Rotor shaft of a 1 kW servo motor; its front end is the output. Datum: the motor's mounting face, z rearward.
- Output: 16 h6 from z = -40, key 5 x 5 x 25.
- Front bearing 20 x 47 x 14 at z = 0 to 14, to be held both ways. A cap in front leaves 1.6 before it, 40 across, then a bore of 20.6.
- Rotor sheets, bore 22, at z = 27 to 98, with a tongue 4.9 wide, in line with the key, that reaches in to radius 9.8. A ring 6 thick, bore 21.97, is shrunk on at each end.
- Rear bearing 15 x 35 x 11 at z = 119 to 130, pushed forward with 90 N.
- Encoder hub, bore 7 H7, from z = 135. It has two M3 set screws at z = 138, 45 and 135 degrees from the key; the first must fix the angle.
- Loads: 9.56 N m peak; 255 N sideways at z = -20; 98 N rearward on the tip.
- 10,000 a year.

Stress is low. Behind the output keyway a circle of 13 mm remains, with 22 MPa of shear at peak torque, so plain C45 will do. Fits and run-out matter more: the shaft is turned and then ground between centre holes.

It steps down both ways from a collar of 26 in front of the rotor. The front bearing goes on from the front; the rings, the sheets and the rear bearing go on from the rear. The collar stops the front bearing at z = 14 and the first ring at z = 21. A circlip in a groove at z = 0 holds the bearing's other side, inside the cap's recess.

Ground lands are 20.01 and 15.01 for the bearings and 22.03 for the core. Undercuts 0.25 deep let the wheel run out at the shoulders.

A keyway 5 wide, open to the rear, takes the sheets' tongues. The output keyway is 4.965 wide, to grip the key, and open at the tip. The encoder's stub is 6.98 with a flat about 0.5 deep, on which the first set screw finds its angle; the second bears on the round.

CAD program (build123d, mm):

```python
"""Shaft."""

from math import radians, sin, tan
from build123d import *

CAST_R = 1
LEAD_IN = 0.4
B6204 = (20, 47, 14, 28.6)
B6202 = (15, 35, 11, 21.4)
JOURNAL_GRIP = 0.01
REAR_BEARING_Z = 119
SHEET_T, SHEETS = 0.5, 142  # each stack is built to its height within half a sheet
CORE_Z0 = 27
CORE_L = SHEET_T * SHEETS
CORE_Z1 = CORE_Z0 + CORE_L
CORE_SEAT_D, CORE_GRIP = 22, 0.03
CORE_KEYWAY_X = 9.6
BALANCE_T = 6
SHAFT_D, SHAFT_L, SHAFT_CHAMFER = 16, 40, 1
SHAFT_STEP_Z = -3.5
KEY_W = 5
KEYWAY_DEPTH = 3
KEYWAY_L = 30
KEYWAY_W = 4.965  # 5 P9, cut near its low limit, so that it grips an h9 key; the key lies at +X
CENTRE_D, CENTRE_CONE_D, CENTRE_DEPTH = 2.5, 4.5, 5
COLLAR_D, NECK_D = 26, 19
CIRCLIP_D = 19
CIRCLIP_GROOVE_W = 1.3
UNDERCUT = 0.25  # run-out for the grinding wheel
STUB_D, STUB_Z0, STUB_Z1 = 7, 130.5, 152
STUB_PLAY = 0.02
FLAT_R, FLAT_Z0, FLAT_ANGLE, FLAT_CUTTER_R = 3, 135.5, 45, 4  # a set screw bears on this flat and clocks the encoder's tracks to the magnets


def rearward(z):
    return Plane.XY.offset(z)


def forward(z):
    return Plane((0, 0, z), x_dir=(-1, 0, 0), z_dir=(0, 0, -1))


def lean(height, angle):
    return height * tan(radians(angle))


def profile(points, rounded=(), radius=CAST_R):
    """Half a section about the shaft, from (radius, z) points; those whose numbers are listed get the radius."""
    with BuildSketch(Plane.XZ) as sketch:
        with BuildLine():
            Polyline(*points, close=True)
        make_face()
        if rounded:
            fillet([sketch.vertices().sort_by_distance((*points[k], 0))[0] for k in rounded], radius)
    return sketch.sketch


SHAFT_LANDS = [(SHAFT_D, SHAFT_STEP_Z), (B6204[0] + JOURNAL_GRIP, B6204[2]), (COLLAR_D, CORE_Z0 - BALANCE_T), (CORE_SEAT_D + CORE_GRIP, CORE_Z1 + BALANCE_T + 1),
               (NECK_D, REAR_BEARING_Z), (B6202[0] + JOURNAL_GRIP, STUB_Z0), (STUB_D - STUB_PLAY, STUB_Z1)]
SHAFT_GROOVES = [(SHAFT_D - 2 * UNDERCUT, SHAFT_STEP_Z - CIRCLIP_GROOVE_W), (CIRCLIP_D, -CIRCLIP_GROOVE_W), (B6204[0] - 2 * UNDERCUT, B6204[2] - CIRCLIP_GROOVE_W),
                 (CORE_SEAT_D - 2 * UNDERCUT, CORE_Z0 - BALANCE_T), (B6202[0] - 2 * UNDERCUT, REAR_BEARING_Z), (STUB_D - 2 * UNDERCUT, STUB_Z0)]
FLAT_APEX = (0.6, FLAT_R / sin(radians(FLAT_ANGLE)) - 0.6)


def shaft_outline(lands=SHAFT_LANDS):
    """(radius, z) from tip to tail, with a chamfer on the outer corner of each step."""
    points = [(lands[0][0] / 2 - SHAFT_CHAMFER, -SHAFT_L), (lands[0][0] / 2, SHAFT_CHAMFER - SHAFT_L)]
    for (d, z), (next_d, _) in zip(lands, lands[1:] + [(STUB_D - 2, 0)]):
        r, next_r = d / 2, next_d / 2
        points += [(r, z), (next_r - LEAD_IN, z), (next_r, z + LEAD_IN)] if next_d > d else [(r, z - LEAD_IN), (r - LEAD_IN, z), (next_r, z)]
    return points


def centre_hole(plane):
    cone = (CENTRE_CONE_D - CENTRE_D) / 2 / tan(radians(30))
    with BuildPart() as hole:
        revolve(profile([(0, 0), (CENTRE_CONE_D / 2, 0), (CENTRE_D / 2, cone), (CENTRE_D / 2, CENTRE_DEPTH - lean(CENTRE_D / 2, 31)), (0, CENTRE_DEPTH)]), Axis.Z)
    return plane * hole.part


with BuildPart() as shaft:
    revolve(profile([(0, -SHAFT_L), *shaft_outline(), (0, STUB_Z1)]), Axis.Z)
    for d, z in SHAFT_GROOVES:
        revolve(profile([(d / 2, z), (COLLAR_D / 2, z), (COLLAR_D / 2, z + CIRCLIP_GROOVE_W), (d / 2, z + CIRCLIP_GROOVE_W)]), Axis.Z, mode=Mode.SUBTRACT)
    add([centre_hole(rearward(-SHAFT_L)), centre_hole(forward(STUB_Z1))], mode=Mode.SUBTRACT)
    with BuildSketch(Plane.YZ.offset(SHAFT_D / 2 - KEYWAY_DEPTH)), Locations((0, -SHAFT_L)):
        SlotOverall(2 * KEYWAY_L, KEYWAY_W, rotation=90)
    extrude(amount=KEYWAY_DEPTH, mode=Mode.SUBTRACT)
    # The keyway for the rotor sheets' tongues, open to the rear
    with BuildSketch(Plane.YZ.offset(CORE_KEYWAY_X)), Locations((0, (CORE_Z0 + REAR_BEARING_Z) / 2)):
        SlotCenterToCenter(REAR_BEARING_Z - CORE_Z0, KEY_W, rotation=90)
    extrude(amount=KEYWAY_DEPTH, mode=Mode.SUBTRACT)
    # The encoder's flat, which runs out in a cone
    x, y = FLAT_APEX
    with BuildSketch(rearward(FLAT_Z0)):
        Polygon((x, y), (x + FLAT_CUTTER_R, y - FLAT_CUTTER_R), (x + FLAT_CUTTER_R, y), align=None)
    extrude(amount=STUB_Z1 - FLAT_Z0, mode=Mode.SUBTRACT)
    with Locations(Plane((x, y, FLAT_Z0), x_dir=(0, 1, 0), z_dir=(1, 0, 0))):
        Cone(0, FLAT_CUTTER_R, FLAT_CUTTER_R, align=(Align.CENTER, Align.CENTER, Align.MIN), mode=Mode.SUBTRACT)

result = shaft.part
```
